- A small gear that carries a larger wheel and drives the output gear of a robot servo.
- Datum: its upper end face, heights in mm downward.
- It turns freely on a fixed, hardened 2 mm pin, at up to 236 rpm.
- End room: a bush face at -0.1 and another gear's end at 6.8.
- The wheel it carries: 36 teeth, from 0 to 2.2, fitted from the upper end. The two must turn as one and run true.
- Output gear: 33 teeth, module 0.5, 20 degrees, shift -0.4, axis 10.75 away, teeth from 2.9 to 6.7.
- Ratio to the output 3.3:1.
- Stall load: 0.50 N m from the wheel, friction included, and 178 N at the output teeth, in both directions.
- Greased, -10 to 50 °C, 100,000 a year.

The 3.3 ratio asks for 10 teeth. They would be undercut at the standard position, so a shift of +0.4 thickens their roots and matches the mate. With 178 N on 3.8 mm of face, 47 N per mm, I want hard flanks on a tough core: 16MnCr5, turned, reamed, hobbed and case-hardened.

Only 0.7 mm separates the wheel from the output teeth, too little for a hob to run out. So the pinion is cut alone, right through. Its upper 2.2 mm is turned down from 6.4 to 5.6 mm, and the wheel presses onto these stub teeth. They carry the torque, so the press can stay light and hardly closes the bore. The step stops the wheel.

The length of 6.7 mm leaves 0.1 mm at each end. The bore is 2.02 mm, with about 1.07 mm of steel under the tooth roots.

The model, in CadQuery:

```python
"""Third pinion."""

import math
import cadquery as cq

PRESSURE_ANGLE = 20
MODULE, TEETH, SHIFT = 0.5, 10, 0.4  # 178 N between the teeth at 1.47 N m
GAP = 0.7  # between gears that overlap in plan; 0.3 or more is left when they float toward each other
OUTPUT_FACE, THIRD_FACE = 3.8, 2.2
LENGTH = OUTPUT_FACE + GAP + THIRD_FACE
STUB_D = 5.6
GEAR_BORE = 2.02
EDGE = 0.1
LEAD_IN = 0.3
TIP_D = MODULE * (TEETH + 2 + 2 * SHIFT)


def polar(radius, angle):
    return radius * math.cos(angle), radius * math.sin(angle)


def half_tooth(radius):
    """Half the angle that a tooth takes at this radius."""
    pressure, pitch_r = math.radians(PRESSURE_ANGLE), MODULE * TEETH / 2
    there = math.acos(min(1, pitch_r * math.cos(pressure) / radius))
    thickness = MODULE * (math.pi / 2 + 2 * SHIFT * math.tan(pressure))
    return thickness / (2 * pitch_r) + math.tan(pressure) - pressure - math.tan(there) + there


def tooth_gap():
    """One gap of the gear, on +x, with involute flanks and a round root."""
    tip = TIP_D / 2
    root = tip - 2.25 * MODULE
    start = max(root + 0.35 * MODULE, MODULE * TEETH / 2 * math.cos(math.radians(PRESSURE_ANGLE)))
    flank = [polar(r, math.pi / TEETH - half_tooth(r)) for r in (start, (2 * start + tip) / 3, tip + 0.02)]
    other = [(x, -y) for x, y in flank]
    return (
        cq.Workplane("XY")
        .moveTo(*flank[2])
        .threePointArc(flank[1], flank[0])
        .threePointArc((root, 0), other[0])
        .threePointArc(other[1], other[2])
        .lineTo(tip + MODULE, 0)
        .close()
        .extrude(LENGTH)
    )


def turned(profile):
    """A solid of revolution from (diameter, z) corners."""
    return (
        cq.Workplane("XZ")
        .polyline([(d / 2, z) for d, z in profile])
        .close()
        .revolve(360, (0, 0, 0), (0, 1, 0))
    )


profile = [
    (GEAR_BORE, 0),
    (STUB_D - 2 * EDGE, 0),
    (STUB_D, LEAD_IN),
    (STUB_D, THIRD_FACE),
    (TIP_D, THIRD_FACE),
    (TIP_D, LENGTH - LEAD_IN),
    (TIP_D - 2 * LEAD_IN, LENGTH),
    (GEAR_BORE, LENGTH),
]

piece = turned(profile)
gap = tooth_gap()
for k in range(TEETH):  # a tooth stands on +x
    piece = piece.cut(gap.rotate((0, 0, 0), (0, 0, 1), (k + 0.5) * 360 / TEETH))

result = piece
```
